- Main body of a 39 g indoor quadcopter; everything mounts on it. Datum: floor under the centre, y forward, mm.
- Motors: four upright 7 x 20 cans at x, y = ±32, tops z 35. Two 0.7 leads run from each to the middle, and their 3.1 wide plug comes up through the floor.
- Guard, from above: three 1.9 hexagonal pins per motor, 6.5 from its axis, outward and ±79° from that; z 24.2 to 28.2.
- Circuit board: underside z 25.2, screws (0, ±9); 5.9 wide charging socket under its tail.
- Battery box: meets z 20; screws (0, ±14.2), 1.2 pegs (-2.9, 14.2) and (2.9, -14.2). The battery's 5.4 x 3.4 plug comes up through the floor at y 0, left of x -8.6.
- Canopy: side keyholes at y 0, z 21, inner faces x ±14.1.
- Arm covers, 5.8 wide, from below: loops 2.6 inboard of each motor axis, 5.5 either side, window tops z 15.8. Each has a 6.2 x 1.7 light fin, 17.3 inboard of the motor axis, that shows through the arm's top, and a 1.4 thick light guide that rises through the floor to z 24.3, 12.7 from the centre.
- A 1 m drop puts 0.037 J into each arm.
- 100,000 a year.

Everything arrives from straight above or below, so one moulding can do the job with two mould halves and no slides. The arms are channels open downward with 0.95 mm walls, which hold the leads in slotted webs. Their side walls run on across the 1.2 mm floor as ribs, so one arm's bending passes to the opposite arm.

Each motor slides up into a pod. Two notches leave two fingers, 6.8 mm apart, that spring over the 7 mm can and hook its top edge. Four crush ribs steady it lower down. The guard's hexagonal pins go into round 1.85 mm bores, where only their corners bite.

Side pegs with barbs take the canopy, and small catches take the cover loops.

The drop is the weak point. I estimate that an arm in ABS yields at 7.6 N after 4.4 mm, which is 0.017 J and under half of what is asked. Deeper arms would add mass. So the frame is moulded in PC, which yields at 65 MPa against 40 and has a modulus of 2.4 GPa against 2.2: about 12.3 N after 6.5 mm, or 0.040 J, which clears the need by only 8%. PC also makes the frame 0.8 g heavier, which raises the drop's energy by 2% and leaves about 6%. The screws' pilot holes are 1.2 mm, because at the 1.1 mm that suits ABS their bosses may split.

The model, in build123d:

```python
"""Frame."""

from functools import cache
from math import cos, radians, sin, sqrt, tan
from build123d import *

MOTOR_PITCH = 64
REACH = MOTOR_PITCH / sqrt(2)
CORNERS = {"front right": 45, "front left": 135, "rear left": 225, "rear right": 315}
HANDS = dict(zip(CORNERS, "BABA"))  # seen from above, A turns clockwise and B anticlockwise
WALL = 0.95
DRAFT = 1
SHUT_OFF = 3  # lean of the faces on which a mould's halves meet
PLAY = 0.2  # between mouldings that latch or trap one another
MOTOR_L = 20
MOTOR_TOP = 35
MOTOR_BOTTOM = MOTOR_TOP - MOTOR_L
PIPS = {"A": 1, "B": 2}
PIP_D = 0.8
PIP_H = 0.25
PIP_PITCH = 1.3
ARM_PIP_X = -12.7
POD_BOTTOM, POD_NOTCH, POD_TOP = 13.4, 28.2, 36.6
POD_R = (5, 4.75, 4.6)  # at the bottom, the notch and the top
POD_BORE, POD_MOUTH, POD_SEAT = 7.25, 7.6, 6.8  # the fingers spring out over the can
HOOK_BORE = 5.6
RIB_DEPTH, RIB_ROWS = 0.7, [(POD_BOTTOM + 0.5, 3.9, 0.5), (MOTOR_BOTTOM + 0.3, 3.53, 0.5), (POD_NOTCH, 3.45, 1.8)]  # four crush ribs up to the notches: height, crest, width
NOTCH_ANGLE = (104, 120)  # at its floor and at the fingers' tips
SOCKET_R, SOCKET_ANGLE = 6.5, 79  # one socket for the guard faces outward, and one lies to each side
SOCKET_D, SOCKET_NECK, SOCKET_NECK_L, SOCKET_BOTTOM, SOCKET_TOP = 3.3, 2.6, 2.4, 23.5, POD_NOTCH
PIN_D = 1.9
PIN_SEAT = 2.6
PIN_GRIP = 0.05
CATCH_X, CATCH_W, CATCH_OUT, CATCH_Z = -2.6, 1.4, 6.05, (14.2, 15.6)
GATE_AT = (MOTOR_PITCH / 2 + (POD_MOUTH / 2 + POD_R[0]) / 2, MOTOR_PITCH / 2)  # x and y from the middle, on the rims of two opposite pods
GATE_POCKET_W, GATE_SINK, GATE_POCKET_LEAN = 2.4, 0.6, 20  # the gates' marks stay clear of the arm covers' seats
ARM_ROOT = 17  # from the middle
ARM_TOP_AT_POD, ARM_FALL = 17.5, 15
ARM_TOP_W, ARM_LEAN, ARM_EDGE = 4.6, 8, 1.1
BELLY_Z, BELLY_FLAT, BELLY_R = 20, 16, 52  # the underside is flat so far from the middle, then an arc
WINDOW_X, WINDOW_L, WINDOW_W = -17.3, 6.3, 1.8
ROOT_BLEND, ROOT_BLEND_R = ((16, 6), (24.5, 2.4)), 14  # an arm flares into the body's front or rear wall: along and across the arm at both ends
GUSSET_T, GUSSET_TOP, GUSSET_END = 1, 24.3, -11.5
KEEPER_X = (WINDOW_X - 4.1, WINDOW_X + 4.1)  # slotted webs that hold the leads against the walls, clear of the cover's fin
KEEPER_W, KEEPER_LIFT, KEEPER_SLOT = 2.1, 0.2, 1.1  # width between the slots, height over the cover, depth of the slots
BODY_PLAN = [(9.5, 18), (13.9, 13), (13.9, -13), (10, -19.5)]  # right half, front to rear
BODY_TOP, FLOOR_TOP, BODY_WALL = 24.8, 21.2, 1.25
PEG_D, PEG_Z, PEG_OUT = 1.7, 21, 16.6
BARB_W, BARB_OUT, BARB_Z = 2.8, 14.65, (20.1, 21.9)  # at each peg's root
ROOT_WINDOW_AT, ROOT_WINDOW_W = 11.5, 3.7  # the way up for a motor's plug and the light guide
SPAR_T, SPAR_TOP, SPAR_RISE = 1.2, (23.4, 24.2), (10, 13)  # the arms' side walls run on across the floor, rising toward the roots
CELL_WAY_X, CELL_WAY_W = -8.6, 6.6  # the cell's plug comes up through the floor and past the board, left of this
BOSS_D, PILOT_D = 3.2, 1.2  # for 1.4 mm tapping screws in PC
BOARD_SCREWS = [(0, 9), (0, -9)]
CRADLE_SCREWS = [(0, 14.2), (0, -14.2)]
CRADLE_PEGS, CRADLE_PEG_D = [(-2.9, 14.2), (2.9, -14.2)], 1.2
CANOPY_RIM = 22.2
LOOP_Y = 5.5
BOARD_T, BOARD_Z = 0.8, 25.2
BOARD_PLAN = [(8.5, 17.5), (8.5, 11.7), (11.8, 8.4), (11.8, -8.4), (8.5, -11.7), (8.5, -17.6), (5, -17.6), (5, -23.8)]  # right half; the leads rise at its cut corners
BOARD_TOP = BOARD_Z + BOARD_T
CHARGE_CONNECTOR = (2, 2, 5.9, 4.8, 1.35, 6.25)  # JST PH S2B-PH-K, soldered through the board
CHARGE_SOCKET_Y = -17.7
CHARGE_WAY_W = CHARGE_CONNECTOR[2] + PLAY  # the frame's rear wall holds the socket on both sides
SCREW_D = 1.4
LOW = (Align.CENTER, Align.CENTER, Align.MIN)


def both_sides(half):
    """A whole outline from its right half."""
    return [(x, y) for x, y, *_ in half] + [(-x, y) for x, y, *_ in reversed(half)]


def corner(angle):
    """The place of an arm's own coordinates."""
    return Rot(0, 0, angle) * Pos(REACH, 0, 0)


def arm_top(x):
    return ARM_TOP_AT_POD - x * tan(radians(ARM_FALL))


def belly_z(x):
    return max(BELLY_Z - BELLY_R + sqrt(BELLY_R**2 - max(REACH + x - BELLY_FLAT, 0) ** 2), POD_BOTTOM)


@cache
def belly(drop=0):
    """All that lies under the frame, or under a skin of thickness drop on its underside."""
    far, radius, centre = 2 * REACH, BELLY_R - drop, BELLY_Z - BELLY_R
    run = BELLY_FLAT + sqrt(radius**2 - (POD_BOTTOM - drop - centre) ** 2)
    with BuildPart() as under:
        for turn, mode in ((45, Mode.ADD), (135, Mode.INTERSECT)):
            with BuildSketch(Plane.XZ.rotated((0, 0, turn))):
                with BuildLine():
                    Polyline((0, BELLY_Z - drop), (0, 0), (far, 0), (far, POD_BOTTOM - drop), (run, POD_BOTTOM - drop))
                    RadiusArc((run, POD_BOTTOM - drop), (BELLY_FLAT, BELLY_Z - drop), -radius)
                    Line((BELLY_FLAT, BELLY_Z - drop), (0, BELLY_Z - drop))
                make_face()
                mirror(about=Plane.YZ)
            extrude(amount=far, both=True, mode=mode)
    return under.part


@cache
def arm_bar(grow, start, end):
    """An arm's sloping bar from x = start to end, larger all round by grow, and running far down."""
    depth, half, top = 10, ARM_TOP_W / 2 + grow, arm_top(start) + grow / cos(radians(ARM_FALL))
    flare = half + (depth + grow) * tan(radians(ARM_LEAN)) - grow * tan(radians(ARM_LEAN))
    half -= grow * tan(radians(ARM_LEAN))
    with BuildPart() as bar:
        with BuildSketch(Plane.YZ.offset(start)) as section:
            Polygon((-flare, top - depth), (flare, top - depth), (half, top), (-half, top), align=None)
            fillet(section.vertices().group_by(Axis.Y)[-1], max(ARM_EDGE + grow, 0.2))
        extrude(amount=(end - start) / cos(radians(ARM_FALL)), dir=(cos(radians(ARM_FALL)), 0, -sin(radians(ARM_FALL))))
    return bar.part


def socket_places():
    """The guard's three sockets on a pod, x pointing away from the motor."""
    return [Rot(0, 0, angle) * Pos(SOCKET_R, 0, 0) for angle in (-SOCKET_ANGLE, 0, SOCKET_ANGLE)]


def pip_row(hand):
    return [(k - (PIPS[hand] - 1) / 2) * PIP_PITCH for k in range(PIPS[hand])]


@cache
def pip(sunk):
    """A hand mark, which starts so far under z = 0."""
    with BuildPart() as mark:
        with Locations((0, 0, -sunk)):
            Cone(PIP_D / 2 + 0.1, PIP_D / 2 - 0.05, sunk + PIP_H, align=LOW)
    return mark.part


@cache
def pod_room():
    """The motor's way into its pod from below, up to the hooks."""
    with BuildPart() as room:
        with BuildSketch(Plane.XZ):
            Polygon((0, POD_BOTTOM - 2), (POD_MOUTH / 2 + 0.3, POD_BOTTOM - 2), (POD_MOUTH / 2 + 0.3, POD_BOTTOM), (POD_MOUTH / 2, POD_BOTTOM + 0.4),
                    (POD_BORE / 2, POD_NOTCH + 1), (POD_SEAT / 2 + 0.03, MOTOR_TOP - 3.4), (POD_SEAT / 2, MOTOR_TOP - 0.4), (POD_SEAT / 2 - 0.4, MOTOR_TOP), (0, MOTOR_TOP), align=None)
        revolve(axis=Axis.Z)
        for angle in CORNERS.values():
            for z, crest, width in RIB_ROWS:
                with BuildSketch(Plane.XY.rotated((0, 0, angle)).offset(z)):
                    Polygon((crest, 0), (crest + RIB_DEPTH, -width / 2), (crest + RIB_DEPTH, width / 2), align=None)
            loft(ruled=True, mode=Mode.SUBTRACT)
    return room.part


@cache
def pod_notch():
    """One of the two notches that leave a pod's fingers."""
    with BuildPart() as notch:
        for z, angle in zip((POD_NOTCH, POD_TOP + 0.5), NOTCH_ANGLE):
            with BuildSketch(Plane.XY.offset(z)):
                Polygon(*[(r, side * r * tan(radians(angle / 2))) for r, side in ((1, -1), (6, -1), (6, 1), (1, 1))], align=None)
        loft(ruled=True)
    return notch.part


@cache
def under_socket():
    """What lies under a socket's neck."""
    with BuildPart() as shadow:
        with BuildSketch(Plane.YZ):
            spread = (SOCKET_BOTTOM - POD_BOTTOM) * tan(radians(SHUT_OFF))
            Polygon(*both_sides([(SOCKET_NECK / 2 + spread, POD_BOTTOM), (SOCKET_NECK / 2, SOCKET_BOTTOM)]), align=None)
        extrude(amount=-SOCKET_NECK_L)
    return shadow.part


@cache
def guard_socket():
    """About its own axis, with the pod toward -x."""
    axis, bore = -SOCKET_R, (PIN_D - PIN_GRIP) / 2
    with BuildPart() as boss:
        with Locations((axis, 0, POD_BOTTOM)):  # a land that drafts the pod's wall under the socket
            Cone(POD_R[0] + 0.02, POD_R[0] + 0.12, SOCKET_BOTTOM - POD_BOTTOM, align=LOW)
        add(under_socket(), mode=Mode.INTERSECT)
        with BuildSketch(Plane.XY.offset(SOCKET_BOTTOM)):
            Rectangle(SOCKET_NECK_L, SOCKET_NECK, align=(Align.MAX, Align.CENTER))
        extrude(amount=SOCKET_TOP - SOCKET_BOTTOM, taper=0.7)
        with Locations((0, 0, SOCKET_BOTTOM)):
            Cone(SOCKET_D / 2, SOCKET_D / 2 - 0.05, SOCKET_TOP - SOCKET_BOTTOM, align=LOW)
        with BuildSketch(Plane.XZ):
            Polygon((0, SOCKET_BOTTOM), (bore - 0.1, SOCKET_BOTTOM), (bore, SOCKET_TOP - PIN_SEAT), (bore, SOCKET_TOP - 0.3), (bore + 0.15, SOCKET_TOP), (0, SOCKET_TOP), align=None)
        revolve(axis=Axis.Z, mode=Mode.SUBTRACT)
    return boss.part


@cache
def gusset():
    toe, head = (GUSSET_END, arm_top(GUSSET_END) - 0.1), (0.4 - POD_R[1], GUSSET_TOP)
    with BuildPart() as rib:
        with BuildSketch(Plane.XZ):
            with BuildLine():
                Polyline(toe, (head[0], arm_top(head[0]) - 0.3), head)
                SagittaArc(toe, head, -0.5)
            make_face()
        extrude(amount=GUSSET_T, both=True)
        with BuildSketch(Plane.XY.offset(GUSSET_TOP)):
            Rectangle(REACH, GUSSET_T)
        extrude(amount=ARM_TOP_AT_POD - GUSSET_TOP, taper=-DRAFT, mode=Mode.INTERSECT)
    return rib.part


@cache
def root_blend():
    """On an arm's left side, under the canopy's rim."""
    wide, narrow = [(r - REACH, half) for r, half in ROOT_BLEND]
    with BuildPart() as blend:
        with BuildSketch(Plane.XY.offset(CANOPY_RIM - PLAY)):
            with BuildLine():
                Polyline(narrow, (narrow[0], 0), (wide[0], 0), wide)
                RadiusArc(wide, narrow, -ROOT_BLEND_R)
            make_face()
        extrude(amount=BELLY_Z - 1 - CANOPY_RIM)
    return blend.part


@cache
def pilot_hole(depth):
    """The cored hole for a tapping screw, running down from its mouth."""
    with BuildPart() as pin:
        with BuildSketch(Plane.XZ):
            Polygon((0, 0), (0, -depth), (PILOT_D / 2 - 0.03, -depth), (PILOT_D / 2 + 0.03, -0.2), (SCREW_D / 2 + 0.05, 0), align=None)
        revolve(axis=Axis.Z)
    return pin.part


@cache
def arm_with_pod():
    with BuildPart() as arm:
        with BuildSketch(Plane.XZ) as profile:  # pod, with the hooks over the motor's top edge
            Polygon((0, POD_BOTTOM), (POD_R[0], POD_BOTTOM), (POD_R[1], POD_NOTCH), (POD_R[2], POD_TOP), (HOOK_BORE / 2, POD_TOP), (HOOK_BORE / 2, MOTOR_TOP - 1), (0, MOTOR_TOP - 1), align=None)
            fillet(profile.vertices().group_by(Axis.Y)[-1], 0.8)
        revolve(axis=Axis.Z)
        with PolarLocations(0, 2):
            add(pod_notch(), mode=Mode.SUBTRACT)
        add(arm_bar(0, ARM_ROOT - REACH, -2))
        add(gusset())
        with Locations(*socket_places()):
            add(guard_socket())
        with BuildSketch(Plane.YZ.offset(CATCH_X)):  # catches for the cover's loops, ramped below
            Polygon((3.8, CATCH_Z[0]), (LOOP_Y - 0.2, CATCH_Z[0]), (CATCH_OUT, CATCH_Z[1] - 0.4), (CATCH_OUT, CATCH_Z[1]), (3.8, CATCH_Z[1]), align=None)
            mirror(about=Plane.YZ)
        extrude(amount=CATCH_W / 2, both=True)
    return arm.part


@cache
def wire_channel():
    with BuildPart() as channel:
        add(arm_bar(-WALL, ARM_ROOT - REACH - 2, -2.5))
        for x in KEEPER_X:
            low, half = belly_z(x) + KEEPER_LIFT, KEEPER_W / 2
            with BuildSketch(Plane.YZ.offset(x)):
                Polygon(*both_sides([(half - 0.35, low), (half, low + 0.4), (half, low + KEEPER_SLOT), (ARM_TOP_W, low + KEEPER_SLOT), (ARM_TOP_W, BODY_TOP)]), align=None)
            extrude(amount=WALL / 2, both=True, mode=Mode.SUBTRACT)
    return channel.part


@cache
def spar():
    """One of the ribs that carry an arm's bending through the body to the opposite arm."""
    (low, high), (start, end) = SPAR_TOP, SPAR_RISE
    with BuildPart() as rib:
        with BuildSketch(Plane.XZ.offset(ROOT_WINDOW_W / 2)):
            Polygon(*both_sides([(REACH, BELLY_Z), (REACH, high), (end, high), (start, low)]), align=None)
        extrude(amount=SPAR_T)
        with BuildSketch(Plane.XY.offset(FLOOR_TOP)):
            with Locations((0, -(ROOT_WINDOW_W + SPAR_T) / 2)):
                Rectangle(2 * REACH, SPAR_T)
        extrude(amount=high - FLOOR_TOP, taper=DRAFT, mode=Mode.INTERSECT)
    return rib.part


@cache
def body_room():
    with BuildPart() as room:
        with BuildSketch(Plane.XY.offset(FLOOR_TOP)):
            Polygon(*both_sides(BODY_PLAN)[::-1], align=None)
            offset(amount=-BODY_WALL, kind=Kind.INTERSECTION)
        extrude(amount=BODY_TOP - BELLY_Z + 1, taper=-0.7)
        with PolarLocations(0, 4, 45):
            add(spar(), mode=Mode.SUBTRACT)
    return room.part


@cache
def gate_pocket():
    """A shallow notch across a pod's bottom rim."""
    with BuildPart() as pocket:
        with BuildSketch(Plane.XY.offset(POD_BOTTOM)):
            with Locations(GATE_AT):
                Rectangle(GATE_POCKET_W, GATE_POCKET_W)
        extrude(amount=GATE_SINK, taper=GATE_POCKET_LEAN)
    return pocket.part


@cache
def make_frame():
    rear = BODY_PLAN[-1][1]
    with BuildPart() as frame:
        with BuildSketch(Plane.XY.offset(BELLY_Z - 1)):
            Polygon(*both_sides(BODY_PLAN)[::-1], align=None)
        extrude(amount=BODY_TOP - BELLY_Z + 1, taper=0.7)
        with Locations(*map(corner, CORNERS.values())):
            add(arm_with_pod())
        for angle in (45, 225):
            blend = corner(angle) * root_blend()
            add(blend)
            mirror(blend, about=Plane.YZ)
        with Locations((0, 0, BODY_TOP)):
            Box(REACH, REACH, 2, align=LOW, mode=Mode.SUBTRACT)
        add(body_room(), mode=Mode.SUBTRACT)
        add(belly(), mode=Mode.SUBTRACT)
        with Locations(*map(corner, CORNERS.values())):
            add(wire_channel(), mode=Mode.SUBTRACT)
            add(pod_room(), mode=Mode.SUBTRACT)
        with PolarLocations(0, 2):
            add(gate_pocket(), mode=Mode.SUBTRACT)
        with BuildSketch(Plane.XY.offset(BELLY_Z - 1)):  # windows for the covers' fins
            with PolarLocations(REACH + WINDOW_X, 4, 45):
                RectangleRounded(WINDOW_L, WINDOW_W, 0.6)
        extrude(amount=BODY_TOP - BELLY_Z + 1, mode=Mode.SUBTRACT)
        for name, angle in CORNERS.items():
            with Locations(*[corner(angle) * Pos(ARM_PIP_X, y, arm_top(ARM_PIP_X)) for y in pip_row(HANDS[name])]):
                add(pip(0.3))
        with BuildSketch(Plane.XY.offset(FLOOR_TOP)):  # ways for leads and plugs
            with PolarLocations(ROOT_WINDOW_AT, 4, 45):
                RectangleRounded(ARM_ROOT - ROOT_WINDOW_AT, ROOT_WINDOW_W, 0.6, align=(Align.MIN, Align.CENTER))
            with Locations((CELL_WAY_X, 0)):
                RectangleRounded(BODY_PLAN[1][0] - BODY_WALL + CELL_WAY_X, CELL_WAY_W, 0.6, align=(Align.MAX, Align.CENTER))
            with Locations(*CRADLE_PEGS):
                Circle(CRADLE_PEG_D / 2 + 0.1)
        extrude(amount=-2 * WALL, mode=Mode.SUBTRACT)
        for places, top in ((BOARD_SCREWS, BOARD_Z), (CRADLE_SCREWS, BODY_TOP)):  # screw bosses
            with BuildSketch(Plane.XY.offset(FLOOR_TOP)):
                with Locations(*places):
                    Circle(BOSS_D / 2)
            extrude(amount=top - FLOOR_TOP, taper=DRAFT)
        with Locations(*[(x, y, BOARD_Z) for x, y in BOARD_SCREWS]):
            add(pilot_hole(BOARD_Z - FLOOR_TOP), mode=Mode.SUBTRACT)
        with Locations(*[Location((x, y, BELLY_Z), (180, 0, 0)) for x, y in CRADLE_SCREWS]):
            add(pilot_hole(BODY_TOP - BELLY_Z), mode=Mode.SUBTRACT)
        with BuildSketch(Plane.XZ.offset(-rear - 0.09)):  # rests that carry the board's tail and keep it straight
            edge = BOARD_PLAN[-1][0] + PLAY + 0.1
            Polygon(*both_sides([(edge + 1, BODY_TOP), (edge + 1, BOARD_TOP), (edge, BOARD_TOP), (edge, BOARD_Z)]), align=None)
        extrude(amount=-WALL)
        with BuildSketch(Plane.XY.offset(BELLY_Z)):  # seat of the charging socket
            with Locations((0, CHARGE_SOCKET_Y + CHARGE_CONNECTOR[4] + PLAY / 2)):
                Rectangle(CHARGE_WAY_W, CHARGE_CONNECTOR[5], align=(Align.CENTER, Align.MAX))
        extrude(amount=BOARD_TOP - BELLY_Z, taper=-0.7, mode=Mode.SUBTRACT)
        with BuildSketch(Plane.YZ.offset(BODY_PLAN[1][0] - 0.5)):  # pegs for the canopy
            with Locations((0, PEG_Z)):
                Circle(PEG_D / 2)
        peg = extrude(amount=PEG_OUT - BODY_PLAN[1][0] + 0.5)
        mirror(peg, about=Plane.YZ)
        with BuildSketch(Plane.XZ):  # barbs: the canopy's skirts spread over their ramps and snap in beneath
            root = BODY_PLAN[1][0] - 0.2
            Polygon((root, BARB_Z[0]), (BARB_OUT, BARB_Z[0]), (BARB_OUT, BARB_Z[0] + 0.4), (root, BARB_Z[1]), align=None)
            mirror(about=Plane.YZ)
        extrude(amount=BARB_W / 2, both=True)
    return frame.part


result = make_frame()
```
